A window cleaning robot blows warm, damp fan exhaust out through each side of its white shell. This part covers the opening. Seen from outside, x runs to the left from the middle of its seat and z up from the glass.

- Shell wall: 2.2 mm thick and hollow in plan, part of an upright cone with 175 mm radius at z = 70 that widens upward at 22° from vertical.
- Seat: a rebate 1.1 mm deep. Its lower edge is at z = 59.3 and 97.2 mm long; its ends rise to z = 63.7, and an arc joins them over z = 68.1 in the middle.
- Opening behind it: 40 × 5.8 mm, centred at x = 2, z = 63.2.
- Two 2.6 mm holes through the wall, at x = ±37, z = 62.
- At least 50 mm² of free area, with no gap wider than 3 mm.
- At most 1 mm proud outside; 2 mm free inside the wall.
- Dark, without paint. It must stay on when the parcel is dropped.
- 200,000 a year.

The colour has to come from the material, so this is a dark grey ABS moulding. It follows the wall's cone as a plate 1.3 mm thick: 1.1 mm fills the rebate and 0.2 mm stands proud. The outline leaves 0.1 mm all round.

Five round-ended slots of 5.4 × 2.4 mm pass the air. Each opens 11.7 mm², so together they give 59 mm². They stand 8.7 mm apart and fan out by 9° a step, and all five stay within the opening. A strip 1.1 mm wide along the top edge rises 0.7 mm above the shell.

A seat 4 to 9 mm high has no room for screws, and glue would sit in warm damp air. Two 2.4 mm studs at x = ±37, well outside the opening, go through the wall and are heat-staked into 4 mm heads, 1 mm high. The mould feeds into a 2 mm pin on the back, between two slots, so the gate's scar is hidden and clear of the shell.

The part in FreeCAD (millimetres):

```python
"""Vent. The curved grille. As moulded, its two studs are long and have no heads."""

import FreeCAD as App
import Part
from FreeCAD import Vector
from math import cos, radians, tan

BODY_W = 140
END_R = BODY_W / 2
CROWN_Z = 73
SHELL_T = 2.2
WAIST_Y = 28.5
WAIST_Z = 70
SCOOP_R = 175
SCOOP_LEAN = 22
VENT_L, VENT_Z, VENT_END_Z, VENT_TOP_Z = 97, 59.4, 63.6, 68
VENT_PROUD, VENT_SINK = 0.2, 1.1
GILL_COUNT, GILL_PITCH, GILL_L, GILL_W, GILL_FAN, GILL_AT = 5, 8.7, 5.4, 2.4, 9, Vector(2, 0, 63.2)
BROW_L, BROW_W, BROW_PROUD = 64, 1.1, 0.7
GATE_PIN_D, GATE_PIN_Y = 2, WAIST_Y - 0.5
STUD_X, STUD_Z, STUD_D, STUD_HEAD_D, STUD_HEAD_H = 37, 62, 2.4, 4, 1

OUT = Vector(0, 1, 0)


def peg(d, length, draft, at):
    """A round core pin along +Y: d across at its tip, growing toward its root."""
    return Part.makeCone(d / 2, d / 2 + length * tan(radians(draft)), length, at, OUT)


def scoop(t=0):
    """The cone whose side is the shell's outer face on +Y, or lies t inside it; y runs outward from the robot's middle."""
    lean, top = tan(radians(SCOOP_LEAN)), CROWN_Z + 6
    r = SCOOP_R + t / cos(radians(SCOOP_LEAN))
    return Part.makeCone(r - WAIST_Z * lean, r + (top - WAIST_Z) * lean, top, Vector(0, WAIST_Y + SCOOP_R, 0))


def vent_bar(grow):
    """The vent's outline, seen from the side, as a bar along +Y."""
    x, low, end, top = VENT_L / 2 + grow, VENT_Z - grow, VENT_END_Z + grow, VENT_TOP_Z + grow
    right, left = Vector(x, 0, end), Vector(-x, 0, end)
    sides = Part.makePolygon([right, Vector(x, 0, low), Vector(-x, 0, low), left])
    crown = Part.Arc(left, Vector(0, 0, top), right).toShape()
    bar = Part.Face(Part.Wire(sides.Edges + [crown])).extrude(OUT * END_R)
    corners = [e for e in bar.Edges if e.BoundBox.YLength > END_R / 2]
    return bar.makeFillet(1.9 + grow, corners)


def stud_bars(d):
    return Part.makeCompound([Part.makeCylinder(d / 2, END_R, Vector(x, 0, STUD_Z), OUT) for x in (STUD_X, -STUD_X)])


def gill_bars():
    """The vent's slots, fanned out toward the top."""
    r, h = GILL_W / 2, (GILL_L - GILL_W) / 2
    slot = Part.Wire([
        Part.makeLine(Vector(r, 0, -h), Vector(r, 0, h)),
        Part.Arc(Vector(r, 0, h), Vector(0, 0, h + r), Vector(-r, 0, h)).toShape(),
        Part.makeLine(Vector(-r, 0, h), Vector(-r, 0, -h)),
        Part.Arc(Vector(-r, 0, -h), Vector(0, 0, -h - r), Vector(r, 0, -h)).toShape(),
    ])
    bar = Part.Face(slot).extrude(OUT * END_R)
    return [
        bar.rotated(Vector(0, 0, 0), OUT, k * GILL_FAN).translated(GILL_AT + Vector(k * GILL_PITCH, 0, 0))
        for k in range(-(GILL_COUNT // 2), GILL_COUNT // 2 + 1)
    ]


def brow_bar():
    """The raised strip along the vent's top edge."""
    h = VENT_TOP_Z - VENT_Z
    window = Part.makeBox(BROW_L, END_R, h, Vector(-BROW_L / 2, 0, VENT_TOP_Z - h / 2))
    return vent_bar(-0.1).common(window).cut(vent_bar(-0.1 - BROW_W))


def into_wall(bar, deep, shallow):
    """A bar along +Y, cut to lie in the vent's wall from a lesser depth to a greater one."""
    return bar.common(scoop(deep)).cut(scoop(shallow))


GATE_PIN = Vector(GILL_AT.x - GILL_PITCH / 2, GATE_PIN_Y, GILL_AT.z)
staked = True

vent = into_wall(vent_bar(0), VENT_SINK, -VENT_PROUD)
vent = vent.fuse(into_wall(brow_bar(), VENT_SINK / 2, -BROW_PROUD)).removeSplitter()
for gill in gill_bars():
    vent = vent.cut(gill)
vent = vent.fuse(peg(GATE_PIN_D, 2.6, 3, GATE_PIN))  # the gate's scar lies on this pin, clear of the shell
if staked:
    studs = into_wall(stud_bars(STUD_D), SHELL_T + STUD_HEAD_H / 2, VENT_SINK / 2)
    heads = into_wall(stud_bars(STUD_HEAD_D), SHELL_T + STUD_HEAD_H, SHELL_T)
    vent = vent.fuse(studs).fuse(heads)
else:
    studs = into_wall(stud_bars(STUD_D), SHELL_T + STUD_HEAD_H * (STUD_HEAD_D / STUD_D) ** 2, VENT_SINK / 2)
    vent = vent.fuse(studs)

result = vent.removeSplitter()
Part.show(result)
```
